The plus pole of a fuel cell stack is a bare copper tab at up to 70 V, beside which people plug in leads, so it needs a hood. Sideways and upward from the stack's axis, the tab ends at 148 mm and stands from 3 mm below to 21 mm above; it is 0.46 mm thick. An M5 screw crosses it at 138 mm and 9 mm up. From the tab's inner face, the screw's head reaches 3.2 mm toward the stack's end, and nut and cable lug up to 10 mm the other way; the 7 mm lead leaves upward. The hood can be held on a flat face at 129.3 mm, where an M4 thread sits 34 mm up and 6.5 mm toward the stack's end. It sees vibration and dew, and 50 are made a year.

The hood has to come on from the side, after the lead is bolted up. So it is a box open toward the stack, and open on top for the lead. Printed PA12 insulates and makes the inner grooves without a tool.

The hollow runs from 11 mm behind the tab's inner face to 4.5 mm in front, enough for nut and lug on one side and the screw's head on the other, with 2 mm walls beyond. A groove about 1 mm wide takes the tab's tip and lower edge as the hood slides on. This steadies the thin copper and the hood together.

A 4.5 mm thick ear rises to 40 mm and takes one M4 screw; a gusset ties its foot to the box. The open top is a compromise: its mouth is 17.7 by 15.5 mm. If the rim stood only 2 mm above the live tab's upper edge, a fingertip pressed in beside the lead could touch it. So the box's walls and hollow rise 6 mm higher, to 29 mm above the axis. That sets the edge 8 mm deep and still clears the M4 screw's head, but through the gap of about 5 mm beside the lead a fingertip can reach some 10 mm down. So polyimide tape must also be folded over the tab's upper edge, 5 mm down each face, before the lead is bolted up; bare copper then starts 13 mm below the rim. A shrink sleeve covers the lug's barrel. A thin tool dropped from above could still get in.

The part in CadQuery (millimetres):

```python
"""Terminal cover. Seen from the stack's plus end, x runs right and y up from the stack's axis; z = 0 is the tab's inner face, and z grows toward that end."""

import cadquery as cq

CLEAR = {2.2: 2.5, 2.5: 2.9, 3: 3.4, 4: 4.5, 5: 5.5}
END_PLATE = (254, 86, 9.5)
CELLS = 72
FOIL_T = 0.08
MEMBRANE_T = 0.6
FIN_H = 2
BEAD_H = 0.6
CELL_PITCH = FIN_H + MEMBRANE_T + BEAD_H + FOIL_T
COLLECTOR_T, INSULATOR_T, INSULATOR_SQUEEZE = 0.46, 1.5, 0.25
PACK_HALF = (CELLS * CELL_PITCH + FIN_H) / 2  # half the length of all cells, with one more fin to close them
STACK_HALF = PACK_HALF + COLLECTOR_T + INSULATOR_T - INSULATOR_SQUEEZE + END_PLATE[2]
TAB_AT, TAB = (-138, 9), (20, 24)
GUARD_WALL = 2
GUARD_EAR = 4.5
GUARD_DEPTH = 11
GUARD_RIM = 8  # from the live tab's upper edge up to the rim; a fingertip can still reach that edge, so it must be taped too
HANGER_T = 2.28
HANGER_SCREW_Y = 34


def block(xs, ys, zs):
    """A box."""
    spans = (xs, ys, zs)
    return cq.Workplane(origin=tuple(a for a, b in spans)).box(*[b - a for a, b in spans], centered=False)


shut = True

wall, root = GUARD_WALL, -END_PLATE[0] / 2 - HANGER_T
tip, low, high = TAB_AT[0] - TAB[0] / 2, TAB_AT[1] - TAB[1] / 2, TAB_AT[1] + TAB[1] / 2
screw = STACK_HALF - END_PLATE[2] / 2 - PACK_HALF
ear, top = root - GUARD_EAR, screw + 8

gusset = (
    cq.Workplane("XZ", origin=(0, low - GUARD_EAR, 0))
    .polyline([(tip, 1), (ear, 1), (ear, top)])
    .close()
    .extrude(-GUARD_EAR)
)
screw_hole = (
    cq.Workplane("YZ", origin=(ear, HANGER_SCREW_Y, screw))
    .circle(CLEAR[4] / 2)
    .extrude(GUARD_EAR)
)

result = (
    block((tip - wall, root), (low - GUARD_EAR, high + GUARD_RIM), (-GUARD_DEPTH - wall, 4.5 + wall if shut else wall))
    .edges("|Z and <X")
    .fillet(2)
    .union(block((ear, root), (low - GUARD_EAR, HANGER_SCREW_Y + 6), (1, top)))
    .union(gusset)
    .cut(block((tip + 1, root), (low + 1, high + GUARD_RIM), (-GUARD_DEPTH, 4.5)))
    .cut(block((tip - 0.3, root), (low - 0.3, high + 0.3), (-0.3, COLLECTOR_T + 0.3)))
    .cut(screw_hole)
)
```
